Between a satellite's warm aluminium bus and its cold gas tanks I need a plate that slows the heat. It is clamped between the bus frame below and four corner posts above, all 100 mm square overall with 1 mm corner radii.

From the centre:

- M2.5 screws pass at (±45.5, ±45.5) and (-44, 0).
- Two 2 mm dowels pass at each corner, at (47.8, 43.3) and (43.3, 47.8) in each quadrant.
- Four tanks, 0.21 kg each, rest on it at (±24, ±24), with 9 mm bosses that reach 3 below their undersides and locate them. Under each tank the frame has a ring, 20 mm across with an 11 mm bore, that carries the deck.
- A 3.2 mm harness passes at (-8.5, 0), and a valve on the axis is tightened from below with a socket.
- Two leads of 1.2 and 1.5 mm pass at (36.4, 0) and (33.8, 0).
- Two cable sockets are bonded underneath at the front edge.

Launch is 40 g. Two a year.

Phenolic laminate conducts heat several hundred times less than aluminium and is stiff enough to be clamped under the posts. The metal screws and dowels still bridge it, so it slows the heat and does not stop it.

At 1.5 mm thick it leaves half of each 3 mm boss standing out below, where the frame can clear it. The tanks press with only 82 N each at 40 g, straight down onto the frame.

The boss holes are 9.1, close enough to place the tanks. Dowel holes are 2.1 and screw holes 2.7, because the dowels align the posts with the frame and the deck should not fight them. The centre hole is 22: the harness reaches 10.1 from the axis, and the valve's socket passes beside it. One 8 mm hole takes both side leads.

All of it is flat, so it is drilled and routed from sheet in one set-up.

CAD program (CadQuery, mm):

```python
"""Lower deck."""

import cadquery as cq

HALF = 50  # CubeSat Design Specification: 100 across the rails
RAIL_EDGE = 1  # CubeSat Design Specification: radius of a rail's edge
POST_SCREW = 45.5
JACK_LEAD_X = 36.4
JACK_LEAD_HOLE = 8
DOWEL_D = 2
DECK_T = 1.5
TANK_AT = 24
TANK_BOSS = 9
POST_DOWELS = [(47.8, 43.3), (43.3, 47.8)]
CUSP = 44
CENTRE_HOLE = 22
CLEAR = {2: 2.2, 2.5: 2.7, 3: 3.2}


def corners(distance):
    return [(sx * distance, sy * distance) for sx, sy in ((-1, -1), (1, -1), (1, 1), (-1, 1))]


def post_dowels():
    """Two under each tank post keep it in line with the rail."""
    return [(sx * x, sy * y) for sx, sy in corners(1) for x, y in POST_DOWELS]


deck = (
    cq.Workplane("XY")
    .rect(2 * HALF, 2 * HALF)
    .extrude(DECK_T)
    .edges("|Z")
    .fillet(RAIL_EDGE)
)
for d, places in ((CLEAR[2.5], [*corners(POST_SCREW), (-CUSP, 0)]), (DOWEL_D + 0.1, post_dowels()), (TANK_BOSS + 0.1, corners(TANK_AT)),
                  (CENTRE_HOLE, [(0, 0)]), (JACK_LEAD_HOLE, [(JACK_LEAD_X, 0)])):
    deck = deck.cut(cq.Workplane("XY").pushPoints(places).circle(d / 2).extrude(DECK_T))

result = deck
```
